- Holds six stirrer blades on the shaft of a small fermenter. Each shaft has two, so 400 a year.
- Datum: the blades' mid-height. Blades are 1.5 mm thick, 9 mm high, and reach from 11.5 to 22.5 mm from the axis, every 60°.
- Each blade has a slot at mid-height, 1.6 mm high, open toward the axis and ending 17.02 mm from it. The blades are joined to the hub for good.
- Shaft: 12 mm, with a flat 0.5 mm deep and 10 mm long, centred 8.75 mm above the datum.
- The hub must slide off the shaft for cleaning, and its height must not creep.
- Worst torque 0.2 N m, if one turbine jams; up to 1,000 rpm.
- Always in the culture; steam at 121 °C.

The blades' slots ask for a disc, and the shaft asks for a longer grip, so I turn both as one piece from 35 mm bar of 316L. That saves a weld between disc and hub, and the disc runs true to the bore.

The disc is 34 mm across and 1.5 mm thick. The blades slide on from outside until their slots bottom on its rim, and are then TIG welded. The hub is 21 mm across, which leaves 1 mm to the blades' inner ends.

It is 14 mm high because the set screw must clear the blades. The M4 hole sits 8.75 mm above mid-height, and its lower edge is 2.2 mm above the blades' tops, so a hex key gets in from the side.

The bore is 12.03 mm. At 1 N m the screw presses with 1,250 N; friction alone holds 1,250 × 0.15 × 6 = 1.1 N m, five times the worst torque, and the flat adds to that.

CAD program (OpenSCAD, mm):

```openscad
// Turbine hub. z = 0 is the disc's underside, 0.75 mm below the blades' mid-height.

$fn = 96;

EDGE = 0.5;
BLADE_T = 1.5;
SHAFT_D = 12;
DISC_D = 34;
TURBINE_HUB_D = 21;
TURBINE_HUB_H = 14;
TURBINE_SCREW_Z = 9.5;
TURBINE_SCREW_D = 4;

eps = 0.01;

module rod(d, z0, z1) {
    translate([0, 0, z0])
        cylinder(d = d, h = z1 - z0);
}

// A place on a round piece's side, with z pointing outward and y up.
module radial(angle, z, r = 0) {
    rotate([0, 0, angle])
        translate([r, 0, z])
            rotate([90, 0, 90])
                children();
}

// Disc and hub in one turned profile, with the hub's top edge chamfered.
module body() {
    rotate_extrude()
        polygon([
            [0, 0],
            [DISC_D / 2, 0],
            [DISC_D / 2, BLADE_T],
            [TURBINE_HUB_D / 2, BLADE_T],
            [TURBINE_HUB_D / 2, TURBINE_HUB_H - EDGE],
            [TURBINE_HUB_D / 2 - EDGE, TURBINE_HUB_H],
            [0, TURBINE_HUB_H]
        ]);
}

difference() {
    body();
    rod(SHAFT_D + 0.03, -eps, TURBINE_HUB_H + eps);
    radial(0, TURBINE_SCREW_Z)
        rod(TURBINE_SCREW_D, 0, TURBINE_HUB_D);
}
```
